- What it does: two of these hold up the nose deck of a drone, which sticks out in front of a cross beam. Deck, electronics, sensors and covers weigh about 2.5 kg together.
- The rotors shake the frame at 25 to 44 Hz, once a turn, and having two blades each, also at twice that, 50 to 88 Hz. The nose must not resonate in either range.
- Datum: top of the beam's front face, where the deck's underside meets it.
- To the beam: M4 screws arrive from behind, 13 and 30 mm below the datum.
- To the deck: M4 screws from above at 22, 76 and 124 mm forward, and an M3 stud of a circuit board at 40.5 mm.
- A 5 mm cable crosses 66 mm forward and 16 mm down, and needs a grommet.
- A tray closes the space 65 mm below the deck.
- 300 a year.

Stiffness decides this part, not strength. A cantilever needs depth at its root, so the rib is 38 mm deep at the beam and tapers to 16 mm at its tip, 134 mm forward. I expect that to lift the nose's first mode to about 100 Hz. That is well clear of 44 Hz, but only 14% above the 88 Hz that the blades give at full throttle, and there the nose would magnify the shake about four times. A shake test must find the true figure. Below 125 Hz, where the shake is still doubled, the nose must be stiffened where the test shows it bending, before the series is made.

Laser-cut 5052-H32 plate gives the profile in one cut. At 7.94 mm it is thick enough to tap in its edge, so no flanges or brackets are needed. The top edge has three M4 threads 9 mm deep and one M3 thread 7 mm deep. The root has two M4 threads 13 mm deep, since they carry the whole cantilever.

An 11 mm hole takes the cable's grommet. A second hole, 14 mm, lies nearer the root. The edge threads are made in a jig, and the rib is anodised.

The part in CadQuery (millimetres):

```python
"""Nose rib, in the drone's coordinates: x forward, z up, y = 0 in the middle of the plate. The brief's datum is at x = 338, z = 618."""

import cadquery as cq

BEAM_W = 32
BEAM_H = 46
BEAM_Z = 572
BEAM_TOP = BEAM_Z + BEAM_H
CROSS_X = {1: 322, -1: -305}
CORNER_TOP = 636
DECK_Z = {1: BEAM_TOP, -1: CORNER_TOP}
RIB_Y = 70
RIB_T = 7.94
RIB_ROOT = CROSS_X[1] + BEAM_W / 2
RIB_END = 472
RIB_DEPTH = (38, 16)
RIB_SCREWS = (360, 414, 462)
RIB_BOLTS = (588, 605)
RIB_WINDOWS = ((372, 598, 14), (404, 602, 11))  # x, z, diameter; the converter's lead passes the second, in a grommet
BOARD_AT = (340, 0)
BOARD_HOLES = (38.5, RIB_Y)
PITCH = {3: 0.5, 4: 0.7}


def tapped(body, plane, points, d, depth):
    """A blind thread, drilled three pitches deeper."""
    body = body.copyWorkplane(plane).pushPoints(points).hole(d, depth)
    return body.copyWorkplane(plane).pushPoints(points).hole(round(d - PITCH[d], 1), depth + 3 * PITCH[d])


top, (root, tip) = DECK_Z[1], RIB_DEPTH

side_face = cq.Workplane("XZ", origin=(0, -RIB_T / 2, 0))
top_face = cq.Workplane("XY", origin=(0, 0, top))
root_face = cq.Workplane("ZY", origin=(RIB_ROOT, 0, 0))  # sketch z, y; its normal points aft

rib = (
    cq.Workplane("XZ")
    .polyline([(RIB_ROOT, top), (RIB_ROOT, top - root), (RIB_END, top - tip), (RIB_END, top)])
    .close()
    .extrude(RIB_T / 2, both=True)
    .edges(cq.selectors.NearestToPointSelector((RIB_END, 0, top - tip)))
    .fillet(5)
)
for x, z, d in RIB_WINDOWS:
    rib = rib.copyWorkplane(side_face).pushPoints([(x, z)]).hole(d)
rib = tapped(rib, top_face, [(x, 0) for x in RIB_SCREWS], 4, 9)
rib = tapped(rib, top_face, [(BOARD_AT[0] + BOARD_HOLES[0], 0)], 3, 7)
rib = tapped(rib, root_face, [(z, 0) for z in RIB_BOLTS], 4, 13)

result = rib
```
